- Purpose: a dark outline on the inner face of a clear seat wall, so that video software can find the seat from the side.
- Datum: top of the seat's floor (z = 0) and the middle of the wall (x = 0).
- Wall: 154 mm long, rising to z = 47.5 mm, its top corners rounded to 2 mm.
- Outside, the same wall already carries a dark frame 8.5 mm wide at the top and ends. The two should read as one line there.
- A metal cleat 9.525 mm wide stands against the wall at x = 0, up to z = 36.5 mm. It is fitted after the outline.
- The middle of the wall must stay clear to see through.
- No load; indoors; must peel off for renewal.
- Two a year.

This is only a mark, so it is black adhesive PET film, 0.2 mm thick and cut by laser in one piece.

Along the top and both ends it is 7.5 mm wide. That is 1 mm less than the frame outside, so it stays hidden behind it when the camera is slightly off square. Along the floor it is a 3 mm strip, which keeps the window tall.

The cleat would otherwise clamp the film and sit unevenly on the wall. The bottom strip therefore has a gap 10.5 mm wide, 0.5 mm more than the cleat on each side. The top strip starts at z = 40 mm, 3.5 mm above the cleat, and runs through unbroken, holding both halves together while the film is laid. The top corners follow the wall's 2 mm rounding.

The model, in build123d:

```python
"""Inner border."""

from functools import cache
from build123d import *

ACRYLIC = 4
FILM, FILM_PLAY = 0.2, 0.5  # thickness of the adhesive film; its play on each side of the cleat
WIDE_BORDER = 7.5
CORNER = 2
SEAT_L = 154
SEAT_TOP = 55
FLOOR_Z = 3.5
FLOOR_TOP = FLOOR_Z + ACRYLIC
BAR_W = 9.525
CLEAT_TOP = 44


def shape(points):
    """A polygon through the points, whichever way round they run."""
    if sum(a[0] * b[1] - a[1] * b[0] for a, b in zip(points, points[1:] + points[:1])) < 0:
        points = points[::-1]
    with BuildSketch() as outline:
        Polygon(*points, align=None)
    return outline.sketch


def span(xs, ys):
    return shape([(xs[0], ys[0]), (xs[1], ys[0]), (xs[1], ys[1]), (xs[0], ys[1])])


def border(outline, width, keep=None):
    """A strip of film along the inside of an outline, or the part of it that lies in keep."""
    with BuildPart() as film:
        with BuildSketch():
            add(outline)
            offset(amount=-width, kind=Kind.INTERSECTION, mode=Mode.SUBTRACT)
            if keep:
                add(keep, mode=Mode.INTERSECT)
        extrude(amount=FILM)
    return film.part


def centred(width, height):
    return span((-width / 2, width / 2), (-height / 2, height / 2))


def rounded(outline, axis):
    """The outline with its two last corners along the axis rounded."""
    with BuildSketch() as sketch:
        add(outline)
        fillet(sketch.vertices().group_by(axis)[-1], CORNER)
    return sketch.sketch


@cache
def make_inner_border():
    """Drawn flat: x runs along the wall and y up it. The floor's top, the brief's z = 0, lies at y = FLOOR_TOP (7.5)."""
    cleat = centred(BAR_W + 2 * FILM_PLAY, 2 * CLEAT_TOP)
    return border(span((-SEAT_L / 2, SEAT_L / 2), (FLOOR_TOP - WIDE_BORDER + 3, SEAT_TOP)), WIDE_BORDER, rounded(span((-SEAT_L / 2, SEAT_L / 2), (FLOOR_TOP, SEAT_TOP)), Axis.Y) - cleat)


result = make_inner_border()
```
